On top of a robot's mast, fog divides into four outlets on the diagonals, and this part closes the outlet head from above. The lower half is an ABS bowl of 112 mm inside diameter with four open troughs; from the mast's top, the bowl's rim stands 21 mm high at its outer edge and 22 mm at its inner edge between the troughs, and the troughs' edges start from a point on the axis at 12 mm height, rise outwards at 25 degrees, and are 35 mm apart at the bowl and 31 mm at the mouths, which are cut level at 83 mm. The joint must be tight and permanent, up to 40 m³/h of damp air passes, condensate has to run back down the mast, and the head gets knocked in vans. Yearly need: 300.

The head is hollow with four arms, which no simple tool makes in one piece. Parted along the arms' axes, each half is open on one side and leaves a plain two-part mould. So I mould this half in the same ABS as the bowl and weld it on. Printing would avoid the tool, but a moulded skin is smooth and tight, and wipes clean.

The wall is 2 mm, with 1 degree of draft on the upright faces. In the middle lies a shallow cone that sits inside the bowl's rim and ends in a flat 84 mm across, 31 mm above the mast. From it four half-oval roofs run out at 25 degrees, so drops on their inside creep back to the centre. Over the cone each roof stands on a saddle 38 mm wide outside and 32.5 mm inside, so its sides are 2.75 mm thick. With sides of 2 mm the inside would be 34 mm wide, and the wall would thin to about 1 mm along both of the roof's edges, a weak line in a head that gets knocked; at 32.5 mm about 1.8 mm is left there. The roof's own inside is slightly narrower still, so the core draws.

The ovals narrow towards the mouths. Each then passes about 310 mm² square to the flow, so the air leaves at up to 9 m/s and carries the fog away from the robot.

The part in FreeCAD (millimetres):

```python
"""Head top."""

import math

import FreeCAD as App
import Part
from FreeCAD import Vector


def tan(degrees):
    return math.tan(math.radians(degrees))


MAST_D = 80
MAST_WALL = 2
HEAD_D, HEAD_FLARE, HEAD_RIM, HEAD_TOP_D, HEAD_H, HEAD_WALL, HEAD_SPIGOT = 116, 17, 4, 84, 31, 2, 20
ARM_Z, ARM_RISE, ARM_ROOT, ARM_TIP, ARM_START, ARM_L = 12, 25, (37, 27), (30, 17), 14, 200
MOUTH_Z, HEAD_DRAFT = 83, 1
SADDLE_W = 38  # closes the wedge under each arm, so that the halves leave their moulds

O, Z = Vector(0, 0, 0), Vector(0, 0, 1)


def turned(points):
    """Solid of revolution about Z from (radius, height) points, its seam under an arm."""
    profile = [Vector(r, 0, z) for r, z in points]
    face = Part.Face(Part.makePolygon(profile + profile[:1]))
    return face.revolve(O, Z, 360).rotated(O, Z, 45)


def head_bowl(inset):
    """Spigot, flare and rim of the hub, with the rim's draft carried on up to the mouths."""
    spigot, rim = MAST_D / 2 - MAST_WALL - 0.1 - inset, HEAD_D / 2 - inset
    end = spigot - HEAD_SPIGOT * tan(HEAD_DRAFT / 1.5)
    shoulder = [(spigot, -0.5), (rim, HEAD_FLARE + 1)] if inset else [(spigot, 0), (MAST_D / 2, 0), (rim, HEAD_FLARE)]
    return turned([(0, -HEAD_SPIGOT), (end, -HEAD_SPIGOT), *shoulder, (rim + (MOUTH_Z - HEAD_FLARE) * tan(HEAD_DRAFT), MOUTH_Z), (0, MOUTH_Z)])


def head_crown():
    """All that lies above the arms' axes: the head parts along it."""
    squares = []
    for z in (MOUTH_Z, HEAD_FLARE + 2):
        r = math.sqrt(2) * (z - ARM_Z) / tan(ARM_RISE)
        squares.append(Part.makePolygon([Vector(r, 0, z), Vector(0, r, z), Vector(-r, 0, z), Vector(0, -r, z), Vector(r, 0, z)]))
    return Part.makeLoft(squares, True, True)


def head_body(inset):
    """A flared hub with four oval arms on the diagonals, cut level at their mouths."""
    rise, rim, eaves = math.radians(ARM_RISE), HEAD_D / 2, HEAD_FLARE + HEAD_RIM - 1.2 * inset
    axis = Vector(math.cos(rise), 0, math.sin(rise))
    across, up = Vector(0, 1, 0), Vector(-math.sin(rise), 0, math.cos(rise))
    ovals = []
    for along, (w, h) in ((ARM_START, ARM_ROOT), (ARM_L, ARM_TIP)):
        centre = Vector(0, 0, ARM_Z) + axis * along
        oval = Part.Ellipse(centre + across * (w / 2 - inset), centre + up * (h / 2 - inset), centre)
        ovals.append(Part.Wire([oval.toShape()]))
    arm = Part.makeLoft(ovals, True, False)
    arm = arm.cut(Part.makeBox(2 * ARM_L, 2 * ARM_L, ARM_L, Vector(-ARM_L, -ARM_L, MOUTH_Z)))

    length = HEAD_D + 10
    low = (SADDLE_W - 2.75 * inset) / 2  # thicker sides, or the wall necks to 1 mm along the roofs' edges
    high = low - HEAD_H * tan(HEAD_DRAFT)
    bottom, top = HEAD_FLARE, HEAD_FLARE + HEAD_H
    section = Part.makePolygon([Vector(-length / 2, y, z) for y, z in ((-low, bottom), (low, bottom), (high, top), (-high, top), (-low, bottom))])
    saddle = Part.Face(section).extrude(Vector(length, 0, 0))
    body = saddle.rotated(O, Z, -45).fuse(saddle.rotated(O, Z, 45)).removeSplitter()
    body = body.cut(head_crown())

    slope = (HEAD_H - HEAD_FLARE - HEAD_RIM) / (rim - HEAD_TOP_D / 2)
    roof = turned([(0, -HEAD_SPIGOT), (rim + 2, -HEAD_SPIGOT), (rim + 2, eaves - 2 * slope), (HEAD_TOP_D / 2 - inset / 3, HEAD_H - inset), (0, HEAD_H - inset)])
    body = body.fuse(roof).common(head_bowl(inset))
    return body.multiFuse([arm.rotated(O, Z, angle) for angle in (45, 135, 225, 315)])


upper = head_crown().fuse(head_bowl(HEAD_WALL)).removeSplitter()
half = head_body(0).cut(head_body(HEAD_WALL)).common(upper)

result = half
Part.show(result)
```
